Please design the standard pyramid that stands on a prosthetic knee and carries the thigh. z = 0 is the pyramid's root.

Upward, the modular standard rules: four faces 11.5 mm across at the root, leaning out 14 degrees, 10 mm high, on a dome of 20 mm radius centred at z = −17.6 mm. A receiver with a ball seat between 12.5 and 14.5 mm radius is clamped there by four M8 screws and may tilt 7 degrees.

Downward is the aluminium knee head. Its flat top lies at z = −11 and measures 35.5 mm (fore and aft) by 36 mm. It has an 18 mm locating bore, 3.5 mm deep, and four M4 threads, 9.5 mm deep, at x = ±12.5, y = ±13.

The joint carries up to 198 N m, which tips the thigh forward, with 1,470 N of weight, and must stay square to the knee axis. Sweat and rain get at it. 1,500 a year.

Set screws bite into the faces and the neck is small, so this is hardened 420 stainless, turned from bar, with the four faces and the flange's outline milled.

The flange is 35 × 36 mm and 4 mm thick, and fills the head's top. Fore and aft, it tips about its edge, 30 mm from the far pair of screws: 198 N m / 30 mm / 2 = 3.3 kN on each M4, which calls for class 10.9. A 17.88 mm pilot, 3 mm long, centres it. Being round, it can't stop the flange turning, so the four countersunk screws both clamp it and keep it square to the knee axis.

The root of each face has a 1.5 mm radius, because that is where the neck would crack. The screw heads sink into the flange through 12.5 mm clearances. These cut into the dome at its four corners and cost some of the ball seat, a price of the short base. A 14 mm hollow, 8 mm deep, takes out idle steel from below.

The model, in CadQuery:

```python
"""Knee pyramid. Its pilot centres it on the head, and four screws hold it square to the knee axis."""

from math import radians, sqrt, tan
import cadquery as cq

KNEE_Z = 485
LEAD = 0.5
QUARTERS = (0, 90, 180, 270)
M4 = (4, 0.7)
PYRAMID_NECK, PYRAMID_HEIGHT, PYRAMID_TAPER, PYRAMID_R, PYRAMID_ROOT = 11.5, 10, 14, 9.5, 1.5
DOME_R = 20
DOME_EDGE = 16.5
DOME_DEPTH = sqrt(DOME_R ** 2 - PYRAMID_R ** 2)
KNEE_PYRAMID_Z = 516
HEAD_HALF = 18
HEAD_TOP = 20
KNEE_FLANGE, KNEE_FLANGE_CORNER, KNEE_PILOT, KNEE_PILOT_PLAY, COUNTERSINK_D = (35, 2 * HEAD_HALF, 4), 5, (18, 3), 0.12, 12.5
KNEE_SCREWS = [(x * (KNEE_FLANGE[0] / 2 - KNEE_FLANGE_CORNER), y * (HEAD_HALF - KNEE_FLANGE_CORNER)) for x in (-1, 1) for y in (-1, 1)]  # M4, class 10.9; 198 N m pulls 3.3 kN on each of a pair
KNEE_PYRAMID_SEAT, KNEE_PYRAMID_HOLLOW = KNEE_Z + HEAD_TOP - KNEE_PYRAMID_Z, (14, 8)


def dome_z(r):
    return sqrt(DOME_R ** 2 - r ** 2) - DOME_DEPTH


def pyramid_outline(outline):
    """The dome and the round blank of a pyramid, from the dome's edge up to the axis."""
    middle = (DOME_EDGE + PYRAMID_R) / 2
    return (
        outline.lineTo(DOME_EDGE, dome_z(DOME_EDGE))
        .threePointArc((middle, dome_z(middle)), (PYRAMID_R, 0))
        .lineTo(PYRAMID_R, PYRAMID_HEIGHT - LEAD)
        .lineTo(PYRAMID_R - LEAD, PYRAMID_HEIGHT)
        .lineTo(0, PYRAMID_HEIGHT)
    )


def pyramid_faces(body):
    """Cuts the four undercut faces of a pyramid."""
    neck, top = PYRAMID_NECK / 2, PYRAMID_NECK / 2 + PYRAMID_HEIGHT * tan(radians(PYRAMID_TAPER))
    notch = (
        cq.Workplane("XZ")
        .polyline([(neck, 0), (DOME_R, 0), (DOME_R, PYRAMID_HEIGHT), (top, PYRAMID_HEIGHT)])
        .close()
        .extrude(DOME_R, both=True)
        .edges("|Y").edges("<X")
        .fillet(PYRAMID_ROOT)
    )
    for turn in QUARTERS:
        body = body.cut(notch.rotate((0, 0, 0), (0, 0, 1), turn))
    return body


seat, (length, width, thick), pilot, head = KNEE_PYRAMID_SEAT, KNEE_FLANGE, (KNEE_PILOT[0] - KNEE_PILOT_PLAY) / 2, 1.12 * M4[0]
end, top = seat - KNEE_PILOT[1], seat + thick

flange = (
    cq.Workplane("XY", origin=(0, 0, seat))
    .rect(length, width)
    .extrude(thick)
    .edges("|Z")
    .fillet(KNEE_FLANGE_CORNER)
)
outline = (
    cq.Workplane("XZ")
    .moveTo(0, end)
    .lineTo(pilot - LEAD, end)
    .lineTo(pilot, end + LEAD)
    .lineTo(pilot, top)
    .lineTo(DOME_EDGE, top)
)
blank = pyramid_outline(outline).close().revolve(360, (0, 0, 0), (0, 1, 0))
pyramid = pyramid_faces(flange.union(blank))

hollow_d, hollow_depth = KNEE_PYRAMID_HOLLOW
pyramid = pyramid.cut(cq.Workplane("XY", origin=(0, 0, end)).circle(hollow_d / 2).extrude(hollow_depth))

screw_plane = cq.Workplane("XY", origin=(0, 0, top))
pyramid = (
    pyramid.cut(screw_plane.pushPoints(KNEE_SCREWS).circle(COUNTERSINK_D / 2).extrude(-top))
    .copyWorkplane(cq.Workplane("XY", origin=(0, 0, top)))
    .pushPoints(KNEE_SCREWS)
    .cskHole(M4[0] + 0.3, 2 * head, 90)
)

result = pyramid
```
